One of two hooks that hold a cargo box under a drone; 200 a year.

- Datum: the pivot, a 5 mm pin; x outward, z up.
- Plates at z = ±10 have slots for it, 29 mm long and 7 mm wide, centred on the pivot.
- Further down it passes the cargo bay's roof, at z = -80 to -81, by a slot from x = -8 to 39, 10 mm wide.
- The box's side is at x = 9. The hook reaches round it into a pocket with its roof at z = -99, flat from x = -8.5 to 5 and rising 1.2 mm from there to its edge at x = 8. A box may hang 3 mm low and must still be picked up.
- A box pushed up from below must swing the hook aside by itself; 11 degrees of swing are free.
- A 5 mm link bush stands at (7.5, 42) when locked. When it moves to x = 0, the hook must be free to swing; further inward, it must draw the hook open.
- A coil spring, 6.4 mm inside, pushes inward at x = 5, z = -22; a stop faces the hook at x = -7.
- Load: up to 60 N down. Outdoors.

All the work happens in one plane, so the hook is a flat profile, laser cut from 5 mm 7075. That leaves 1 mm each side in the plates' slots. Only the pivot is reamed. The hook is then anodised, as bare 7075 pits outdoors.

The ledge carries the pocket's roof from x = 0 outward, so the load hangs outside the pivot and pulls the hook shut. The shank passes 4 mm outside the box and is 8 mm wide. With 60 N at 17 mm from its middle it sees 1,020 / 53 = 19 MPa in bending, far below yield.

Below the nose a ramp at 35 degrees from upright lets a rising box push the hook out. Above it, the last 5 mm of the nose slope down by 2 mm. With the rise at the pocket's edge, that gets under a box that hangs 3 mm low and lifts it.

At the top a slot with 8 mm of travel does the switching. Locked, the bush stands 0.5 mm from its outer end and blocks the swing. At x = 0 the hook is free, and beyond that the inner end is pulled along. A small tang centres the spring.

The model, in OpenSCAD:

```openscad
// Cargo hook. Drawn flat about its pivot, x outward; y is the brief's z, and the
// thickness runs along z. The nose has a ramp below, to click in, and one above,
// to lift a low box; a tang holds the spring.

$fn = 96;

BAY_TOP = 201;
SPAR_Z = 282;
BOX_W = 290;
CATCH_Z = 183;
HOOK_X = 136;
HOOK_T = 5;
HOOK_GAP = 4;
HOOK_NOSE_X = 131;
HOOK_RAMP = 35;
HOOK_REACH = 14.5;
TAKE_UP = [5, 2];
HOOK_HUB = 7;
HOOK_SHANK = 8;
HOOK_KNEE = 28;
HOOK_SEAT = 5;
SPRING_Z = 260;
LEDGE_RISE = 0.15;  // a hook has to lift the box so far to swing out from under it
LINK_Z = 324;
LINK_SLOT = 7.5;
LINK_PLAY = 0.5;
PIN_D = 5;
EYE_R = 4.5;

lever = LINK_Z - SPAR_Z;
ledge = CATCH_Z - LEDGE_RISE - SPAR_Z;
nose = HOOK_NOSE_X - HOOK_X;
tang = SPRING_Z - SPAR_Z;
face = BOX_W / 2 + HOOK_GAP - HOOK_X;
elbow = BAY_TOP + 4 - SPAR_Z;
point_z = ledge - TAKE_UP[1] - 1;
heel = point_z - HOOK_REACH / tan(HOOK_RAMP);
slot = LINK_SLOT + LINK_PLAY;
eps = 0.01;

// [x, y, corner radius]
outline = [
    [-EYE_R, lever, 0],
    [-HOOK_HUB, 0, 0],
    [-HOOK_HUB, -HOOK_KNEE, 0],
    [face, elbow, 1],
    [face, ledge, 1],
    [nose + TAKE_UP[0], ledge, 0],
    [nose, point_z + 1, 0],
    [nose, point_z, 0],
    [nose + HOOK_REACH, heel, 1],
    [face + HOOK_SHANK, heel, 1],
    [face + HOOK_SHANK, elbow + 2, 1],
    [HOOK_SEAT, -HOOK_KNEE, 0],
    [HOOK_SEAT, tang + 6, 0],
    [HOOK_HUB, 0, 0],
    [EYE_R, lever, 0]
];

function xy(p) = [p[0], p[1]];
function unit(v) = v / norm(v);

// Points of the arc that rounds corner p, between its neighbours a and b
function corner(a, p, b, r) =
    r == 0 ? [p] :
    let (
        u = unit(a - p),
        v = unit(b - p),
        angle = acos(u * v),
        centre = p + unit(u + v) * r / sin(angle / 2),
        from = p + u * r / tan(angle / 2) - centre,
        start = atan2(from[1], from[0]),
        sweep = sign(cross(v, u)) * (180 - angle),
        steps = ceil($fn * abs(sweep) / 360)
    )
    [for (i = [0 : steps])
        centre + r * [cos(start + sweep * i / steps), sin(start + sweep * i / steps)]];

module rounded_polygon(pts) {
    n = len(pts);
    polygon([for (i = [0 : n - 1])
        each corner(xy(pts[(i + n - 1) % n]), xy(pts[i]), xy(pts[(i + 1) % n]), pts[i][2])]);
}

// Slot along x, from the origin to length
module link_slot(length, d) {
    hull()
        for (x = [0, length])
            translate([x, 0])
                circle(d = d);
}

module hook() {
    difference() {
        linear_extrude(HOOK_T)
            union() {
                rounded_polygon(outline);
                translate([HOOK_SEAT, tang])
                    offset(r = 1)
                        square([8 - 2, 3.4 - 2], center = true);
                translate([0, lever])
                    link_slot(slot, 2 * EYE_R + 3);
            }
        translate([0, 0, -eps])
            linear_extrude(HOOK_T + 2 * eps) {
                translate([0, lever])
                    link_slot(slot, PIN_D + 0.2);
                circle(d = PIN_D);
            }
    }
}

hook();
```
